- Carries a servo motor's torque into the first gear of a robot's wrist joint, in oil, at up to 4,500 rpm.
- Datum: the motor's flange face. The shaft is 19 mm in diameter, from a 25 mm shoulder at 6 mm to its end at 36 mm.
- The shaft holds a 6 × 6 × 20 mm key, centred at 20 mm and sunk 3.5 mm.
- Mating gear: 84 teeth, module 2, 20° pressure angle, 14 mm wide, from 58 to 72 mm. Centre distance 105 mm.
- The pinion enters with the motor through a 52 mm bore, 77 mm deep, open towards the gear.
- Peak motor torque 39 N m, in both directions.
- 400 a year.

The centre distance fixes the teeth: 2 × 105 / 2 − 84 = 21. Their tip diameter is 46 mm, which passes the 52 mm bore with 3 mm all round. I make them 16 mm wide, from 57 to 73 mm, so they overlap the gear by 1 mm at each end.

Peak tooth force is 39 N m / 21 mm = 1,860 N, or about 200 MPa at the tooth root over the 14 mm in mesh. Case-hardened 16MnCr5 suits that and the wear. The blank is turned and keyed, the teeth are hobbed, and the bore is ground after hardening.

A 38 mm sleeve grips the shaft. Between sleeve and teeth, a 36 mm neck lies below the 37 mm root circle, so the hob runs out freely. The bore is blind, so a groove at its floor gives the keyway tool an end to its cut. An M6 set screw opposite the key holds the pinion on the shaft.

The model, in CadQuery:

```python
"""A6 input pinion."""

import math
import cadquery as cq

LEAD_IN = 1
SLEEVE_GAP, SLEEVE_FLOOR, CHIP_GROOVE = 6, 12, 6  # input pinions
GEAR_GAP = 3
BACKLASH = 0.1

# Wrist motor
shaft_d, shaft_l = 19, 36
key, key_depth = (6, 6, 20), 3.5
sleeve_d, set_screw = 38, 6

# A6
length, face, motor_z = 76, 10, 164
module, count, wheel_face = 2, 21, 14


def polar(radius, degrees):
    return radius * math.cos(math.radians(degrees)), radius * math.sin(math.radians(degrees))


def turned(profile):
    """Revolves (radius, height) points about z."""
    return cq.Workplane("XZ").polyline(profile).close().revolve(360, (0, 0, 0), (0, 1, 0))


def teeth(module, count, z0, z1):
    """An involute spur gear of 20 degrees with a tooth on +x."""
    pitch_r, alpha = module * count / 2, math.radians(20)
    base, tip, root = pitch_r * math.cos(alpha), pitch_r + module, pitch_r - 1.25 * module

    def involute(r):
        a = math.acos(min(base / r, 1))
        return math.tan(a) - a

    def half(r):
        return math.degrees((math.pi * module / 2 - BACKLASH) / (2 * pitch_r) + involute(pitch_r) - involute(r))

    start = max(base, root)
    flank = [start + (tip - start) * t for t in (0, 0.08, 0.25, 0.6, 1)]
    step = 360 / count
    gear = cq.Workplane("XY", origin=(0, 0, z0)).moveTo(*polar(root, -half(start)))
    for k in range(count):
        turn = k * step
        gear = (
            gear.lineTo(*polar(start, turn - half(start)))
            .spline([polar(r, turn - half(r)) for r in flank[1:]], includeCurrent=True)
            .threePointArc(polar(tip, turn), polar(tip, turn + half(tip)))
            .spline([polar(r, turn + half(r)) for r in flank[-2::-1]], includeCurrent=True)
            .lineTo(*polar(root, turn + half(start)))
            .threePointArc(polar(root, turn + step / 2), polar(root, turn + step - half(start)))
        )
    return gear.close().extrude(z1 - z0)


# both ends of the teeth measured from the motor's flange
wheel_z = length + 2 * GEAR_GAP + face
start, end = motor_z - wheel_z - wheel_face - 1, motor_z - wheel_z + 1

key_z = shaft_l - CHIP_GROOVE - key[2] / 2
keyway_top = shaft_d / 2 - key_depth + key[1] + 0.3
r, neck, floor, shoulder = sleeve_d / 2, module * (count - 3) / 2, shaft_l + 1, shaft_l + SLEEVE_FLOOR

pinion = turned([(0, SLEEVE_GAP), (r, SLEEVE_GAP), (r, shoulder), (neck, shoulder), (neck, start), (0, start)])
pinion = pinion.union(teeth(module, count, start, end))

# A bore with a lead-in at its mouth
bore = turned([
    (0, SLEEVE_GAP),
    (shaft_d / 2 + LEAD_IN, SLEEVE_GAP),
    (shaft_d / 2, SLEEVE_GAP + LEAD_IN),
    (shaft_d / 2, floor),
    (0, floor),
])
chip_groove = cq.Workplane("XY", origin=(0, 0, floor - CHIP_GROOVE)).circle(keyway_top + 1).extrude(CHIP_GROOVE)
keyway = cq.Workplane("XY").box(keyway_top, key[0], floor, centered=(False, True, False))

wall = (sleeve_d - shaft_d) / 2
set_screw_hole = cq.Workplane("YZ", origin=(-r - 2, 0, key_z)).circle(set_screw / 2).extrude(wall + 4 + 2)

pinion = pinion.cut(bore).cut(chip_groove).cut(keyway).cut(set_screw_hole)

result = pinion
```
